The centre of a tap handle needs a white button that shows hot or cold and hides the handle's screw.

- The handle's front face is 18.8 mm across. In it is a pocket 13 mm in diameter and 13 mm deep, with a groove 13.8 mm in diameter from 8.5 to 11.5 mm below the face.
- A screw head 9.5 mm across and 3.7 mm high sits on the pocket's floor.
- The button is pushed in by thumb and must not fall out in use.
- A fitter has to get it out again with a small blade, unbroken and without marking the chrome.
- It meets hot water, soap and bathroom cleaners.
- Its face is smooth, for a printed letter.
- 40,000 a year.

A springy, water-resistant snap fit at 40,000 a year points to injection-moulded acetal.

The head is 17.5 mm across and 3 mm high, slightly domed, and sits inside the handle's edge. Behind it is a hollow peg 11 mm long and 12.8 mm across, with a 1 mm wall. Its 10.8 mm bore passes over the screw's head.

Eight slits make the peg into eight fingers. Each has a barb that snaps into the groove, 0.3 mm past the pocket's wall. With about 8.5 mm of free length the strain is 1.5 × 1 × 0.3 / 8.5² = 0.6%, low enough to repeat. The barb's back slopes at 30 degrees to the axis, so a steady pull brings it out again. The slope starts 0.17 mm above the groove, so that it bears on the groove's edge when the head is seated; begun level with the edge, it would leave the button that much end play.

A notch under the rim, 4 mm wide and 0.8 mm high, takes the blade. The slits and hollow come from the core, and two slides form barbs and notch.

The peg is 0.1 mm clear of the pocket all round. At the pocket's full 13 mm it would have no play, and the 0.3 mm fillet at its root would foul the pocket's sharp mouth, which could hold the head up to 0.3 mm off the handle. On the 12.8 mm peg the fillet still reaches 0.2 mm past the pocket's wall, and a sharp mouth would hold the head 0.08 mm off. The handle's designer is therefore asked for a 0.4 mm chamfer at the pocket's mouth, which clears the fillet and stays hidden under the head.

The model, in OpenSCAD:

```openscad
// Button.

$fn = 96;

POCKET_D = 13;
BUTTON_D = 17.5;
BUTTON_H = 3;
PEG_D = 12.8;  // clear of the pocket; its root fillet needs a 0.4 mm chamfer at the pocket's mouth
// a hollow peg, slit into fingers
BUTTON_PEG = 11;
BUTTON_WALL = 1;
FINGERS = 8;
SLIT = 2;
BARB = 0.3;  // past the pocket's wall
BARB_BACK = 30;
CATCH_Z = 8.5;
NOTCH = [4, 1.5, 0.8];  // under the rim, facing down, to prise the button out

ARC_STEPS = 12;  // segments in a rounded corner
EPS = 0.01;

function unit(v) = v / norm(v);

// The corner p between its neighbours a and b, as an arc where it has a radius.
function corner(a, p, b) =
    len(p) < 3 ? [p] :
    let (
        tip = [p.x, p.y],
        u = unit([a.x, a.y] - tip),
        v = unit([b.x, b.y] - tip),
        half = acos(u * v) / 2,
        centre = tip + unit(u + v) * p[2] / sin(half),
        spoke = tip + u * p[2] / tan(half) - centre,
        start = atan2(spoke.y, spoke.x),
        sweep = sign(cross(v, u)) * (180 - 2 * half)
    )
    [for (i = [0 : ARC_STEPS])
        let (t = start + sweep * i / ARC_STEPS)
        centre + p[2] * [cos(t), sin(t)]];

// A face through corners [x, y], or [x, y, radius] where they are rounded.
module outline(points) {
    n = len(points);
    polygon([for (i = [0 : n - 1])
        each corner(points[(i + n - 1) % n], points[i], points[(i + 1) % n])]);
}

// A solid about Z. Its side and its bore run the same way along Z.
module turned(side, bore) {
    rotate_extrude()
        outline(concat(side, [for (i = [len(bore) - 1 : -1 : 0]) bore[i]]));
}

PEG_R = PEG_D / 2;
POCKET_R = POCKET_D / 2;
BACK_SLOPE = tan(BARB_BACK);
BARB_Z = -CATCH_Z - BARB / BACK_SLOPE;  // the barb's back meets the groove's edge at the pocket's wall
PEG = [
    [POCKET_R - BARB, -BUTTON_PEG],
    [POCKET_R + BARB, BARB_Z - BARB],
    [POCKET_R + BARB, BARB_Z],
    [PEG_R, -CATCH_Z + (POCKET_R - PEG_R) / BACK_SLOPE]
];

module button_notch() {
    wide = NOTCH[0];
    deep = NOTCH[1];
    high = NOTCH[2];
    translate([-wide / 2, -BUTTON_D / 2 - deep, -EPS])
        cube([wide, 2 * deep, high + EPS]);
}

head = [
    [PEG_R, 0, 0.3],
    [BUTTON_D / 2, 0],
    [BUTTON_D / 2 - 0.1, BUTTON_H - 0.7, 1.5],
    [4, BUTTON_H, 20],
    [0, BUTTON_H]
];
bore = [
    [PEG_R - BUTTON_WALL, -BUTTON_PEG],
    [PEG_R - BUTTON_WALL - 0.15, 0.8, 0.6],
    [0, 0.8]
];
slit = [
    [SLIT / 2, -BUTTON_PEG - EPS],
    [SLIT / 2, -BUTTON_PEG],
    [SLIT / 2 - 0.25, -0.5, 0.6],
    [0.25 - SLIT / 2, -0.5, 0.6],
    [-SLIT / 2, -BUTTON_PEG],
    [-SLIT / 2, -BUTTON_PEG - EPS]
];

module slitter() {
    rotate([90, 0, 0])
        linear_extrude(height = 2 * POCKET_D, center = true)
            outline(slit);
}

module button() {
    difference() {
        turned(concat(PEG, head), bore);
        for (k = [0 : FINGERS / 2 - 1])
            rotate([0, 0, k * 360 / FINGERS])
                slitter();
        button_notch();
    }
}

button();
```
